- The return spring and moving contact of one push key on a toy's circuit board.
- Datum: board face, key centre.
- Board: 1.6 mm thick, with two 1.2 mm holes at x = ±3.6. Two gold pads lie under the centre and must be joined with under 100 ohm.
- A button or plunger, at least 3 mm across, rests on the key at z = 4.0 and moves 0.9 mm. The contact must close well before the end of that stroke.
- Nearest neighbouring key: 14 mm between centres.
- Pressed by toddlers; some moisture may get in.
- Six of a toy's ten keys sit under tiles, and are held down the full 0.9 mm for as long as a tile is in its socket.
- Goes onto the board by hand, with no soldering.
- Ten per toy: 2,000,000 a year.

One piece of silicone can be spring, button and mounting at once. It is pressed over a carbon pill, 2.2 mm across and 0.5 mm thick, which does the conducting; carbon does not corrode against gold.

The pill hangs 0.45 mm above the pads, so contact comes halfway through the 0.9 mm stroke. The post above it is about 3 mm high and takes up the other 0.45 mm as 15% squeeze. Tolerances of the button above are thus absorbed without losing the contact.

A sloping skirt about 0.5 mm thick joins the post to a 9 mm foot, and folds to give the return force. That force is still to be tested, also after weeks held down under a tile. The top is 4.2 mm across, a full seat even for a pusher of 3 mm.

Two pegs of 1.3 mm hold the key in the 1.2 mm holes by their own squeeze. Pegs that ended flush with the far face of the board would leave nothing to grip, and a soft peg pushed at a smaller hole buckles. So each peg has a tail 0.9 mm across that runs 5 mm past the board, with a taper of 1 mm up to the peg. When the taper meets the hole, about 3 mm of tail already stands out behind the board for tweezers. It is pulled through and cut off flush.

A foot closed all round would seal the room under the skirt. By the time the contact closes, about 8 of the 32 mm³ of air there has to go somewhere; once it had leaked out, the key could suck itself down and come back late. So the underside of the foot has a groove 1 mm wide and 0.3 mm deep, from the inside to the rim and midway between the pegs. A little moisture can enter by it, but neither carbon nor gold corrodes.

CAD program (FreeCAD, mm):

```python
"""Key dome. It is moulded over a carbon pill, which bridges the pads halfway through the stroke; its post takes up the rest."""

import FreeCAD as App
import Part
from FreeCAD import Vector

BOARD_T = 1.6
DOME_H = 4.0
DOME_D = 9.0
DOME_PEG = 3.6
PILL_GAP = 0.45
PILL_D = 2.2
PILL_T = 0.5

DOME_PEG_HOLE = 1.2
PEG_D = DOME_PEG_HOLE + 0.1
TAIL_D, TAIL_L, TAPER_L = 0.9, 5, 1  # a tail pulls each peg into its hole, and is then cut off flush
VENT_W, VENT_H = 1, 0.3  # a groove under the foot lets the air in and out

tip = PILL_GAP + PILL_T
corners = [(0, tip), (PILL_D / 2, tip), (1.2, 2.2), (1.8, 2.2), (2.9, 0), (DOME_D / 2, 0), (DOME_D / 2, 0.8), (3.1, 0.8),
           (2.2, 2.6), (2.1, DOME_H), (0, DOME_H)]
profile = Part.makePolygon([Vector(x, 0, z) for x, z in corners + corners[:1]])
dome = Part.Face(profile).revolve(Vector(0, 0, 0), Vector(0, 0, 1), 360)

pegs = []
for x in (DOME_PEG, -DOME_PEG):
    pegs += [Part.makeCylinder(PEG_D / 2, BOARD_T + 0.4, Vector(x, 0, -BOARD_T)),
             Part.makeCone(TAIL_D / 2, PEG_D / 2, TAPER_L, Vector(x, 0, -BOARD_T - TAPER_L)),
             Part.makeCylinder(TAIL_D / 2, TAIL_L - TAPER_L, Vector(x, 0, -BOARD_T - TAIL_L))]

vent = Part.makeBox(VENT_W, 4, 2 * VENT_H, Vector(-VENT_W / 2, -DOME_D / 2 - 2, -VENT_H))

result = dome.multiFuse(pegs).cut(vent).removeSplitter()
Part.show(result)
```
